A 10 x 25 mm capacitor of 3 g has to hang under the circuit boards of a racing drone, close to the speed controller that it serves, and be held against motor vibration. Two M3 screws, 30.5 mm apart, pass through rubber mounts whose lower faces are the datum plane, and stand out 5.5 mm below it; the capacitor lies below that plane, midway between the screws and square to the line through them. Its lead end is 0.75 mm outside that line, and the rest reaches in under the boards. A plug socket 10 mm wide hangs from the board above to 0.65 mm over that plane, at the middle, and must stay free when the rubber is squeezed. The craft makes 150 units a year necessary, and the air around is warm.

The load is tiny: 3 g at some 90 m/s² is under 0.3 N. The ring grips only the last 4 mm of the capacitor, whose centre lies 11.75 mm from the line of the screws. That twists the strap by about 3.2 N·mm, or 0.8 MPa of shear in each arm, which is little for ASA. What matters is room and vibration.

A strap 1 mm thick and 6.6 wide slips over the two screws and is clamped by their nuts, so it needs no fasteners of its own. From its middle hangs a ring of 10.8 mm bore with a 1.2 mm wall; the ring and the block above it are 13.2 mm across. Makers allow a 10 mm can to measure up to 10.5 mm, 0.3 mm more than a bore of 10.2 mm would take. The 10.8 mm bore leaves 0.15 mm round the largest can, and 0.4 mm round one of exactly 10 mm, for a bed of silicone.

The upper face is cut 0.5 mm lower over 11 mm at the middle. The gap to the socket grows from 0.65 to 1.15 mm, so the rubber can squeeze without contact. The ring's axis lies 7.1 mm down, so that 1.2 mm of plastic is left between this relief and the bore.

It is printed in ASA on its side. The layers then run round the ring, where it would otherwise split.

The part in CadQuery (millimetres):

```python
"""Capacitor bracket. Hangs on two stack screws; its upper face is z = 0."""

import cadquery as cq

M3_CLEAR = 3.2
STACK_PITCH = 30.5
CAPACITOR_D = 10
BRACKET_T = 1
BRACKET_W = 6.6
BRACKET_RELIEF = (11, 0.5)  # under the flight controller's harness socket
CAPACITOR_DROP = CAPACITOR_D / 2 + 1.6 + BRACKET_RELIEF[1]

plate = (
    cq.Workplane("XY")
    .slot2D(STACK_PITCH + BRACKET_W, BRACKET_W)
    .rarray(STACK_PITCH, 1, 2, 1)
    .circle(M3_CLEAR / 2 + 0.1)
    .extrude(-BRACKET_T)
)

outer_r = CAPACITOR_D / 2 + 1.6
holder = (
    cq.Workplane("XZ")
    .moveTo(-outer_r, 0)
    .lineTo(outer_r, 0)
    .lineTo(outer_r, -CAPACITOR_DROP)
    .threePointArc((0, -CAPACITOR_DROP - outer_r), (-outer_r, -CAPACITOR_DROP))
    .close()
    .moveTo(0, -CAPACITOR_DROP)
    .circle(CAPACITOR_D / 2 + 0.4)  # a 10 mm can may measure 10.5
    .extrude(BRACKET_W / 2, both=True)
)

relief = cq.Workplane("XY").rect(BRACKET_RELIEF[0], BRACKET_W).extrude(-BRACKET_RELIEF[1])

result = plate.union(holder).cut(relief)
```
